Two side sheets per pole hold a breaker's stack of twelve steel arc plates at their spacing and keep them insulated from each other. Both sheets of a pair are the same.

Datum: pole's centre line on the case's back, x across, y to the line end, z forward.
- Plates: 14.8 wide, y 32 to 51, 1.2 thick; the lowest has its underside at z 17, the others follow at 2.6. On each side a tab 8 long, centred on y 41.5, stands out 1.16 and is staked over the sheet.
- Footing: an insulating block with its top at z 12, out to x ±8.25.
- Chamber wall: x ±8.6 at that level.
- Cover: z 58.
- Fibre walls: y 31.6 and y 51.4.

The chute is assembled outside and dropped in from the front. Arcs of up to 65 kA faults burn between the plates. We need 24,000 sheets a year.

The sheet touches all twelve plates, so it must insulate; in metal it would join them, and the arc would no longer be split. I use vulcanised fibre, 0.8 thick. The tabs then stand 0.36 proud for staking, and the sheet's outer face at x 8.2 still rests on the block.

Twelve slots of 8.1 x 1.3 take the tabs with 0.1 of play. Between two slots 1.3 of fibre remains, and 5.75 at each end ties these strips together.

The sheet is 45.8 high, from the block at z 12 to 0.2 below the cover. Block and cover so locate the whole chute in height, and no plate needs a seat in the case. In length it reaches 0.3 past the plates at both ends, which keeps the steel off the fibre walls.

Slots of 1.3 are too narrow for a steel-rule die, and a laser would char their edges, where the carbon could lead current from plate to plate. So the sheets are punched with a matched steel punch and die; slots and strips of 1.3 are wide enough for that in fibre of 0.8. They stay flat.

The part in CadQuery (millimetres):

```python
"""Chute cheek.

x = 0 is the middle of its thickness, at x 7.8 or -7.8 from the brief's datum; y = 0 is the plates' edge, at y 32. z is the brief's.
"""

import cadquery as cq

T_THIN = 1.2
PIN_PLAY = 0.1
CASE_SPLIT = 58
STRAP_Z = 12
PLATE_Y = (32, 51)
PLATE_TAB = 8
PLATE_PITCH = 2.6
CHEEK_T = 0.8
CHEEK_LAP = 0.3
PLATE_Z = [17 + PLATE_PITCH * k for k in range(12)]

length = PLATE_Y[1] - PLATE_Y[0]
top = CASE_SPLIT - 2 * PIN_PLAY
slot_height = T_THIN + PIN_PLAY

slots = (
    cq.Workplane("YZ")
    .pushPoints([(length / 2, z + slot_height / 2) for z in PLATE_Z])
    .rect(PLATE_TAB + PIN_PLAY, slot_height)
    .extrude(CHEEK_T, both=True)
)

cheek = (
    cq.Workplane("YZ")
    .center(length / 2, (STRAP_Z + top) / 2)
    .rect(length + 2 * CHEEK_LAP, top - STRAP_Z)
    .extrude(CHEEK_T / 2, both=True)
    .edges("|X")
    .fillet(0.5)
    .cut(slots)
)

result = cheek
```
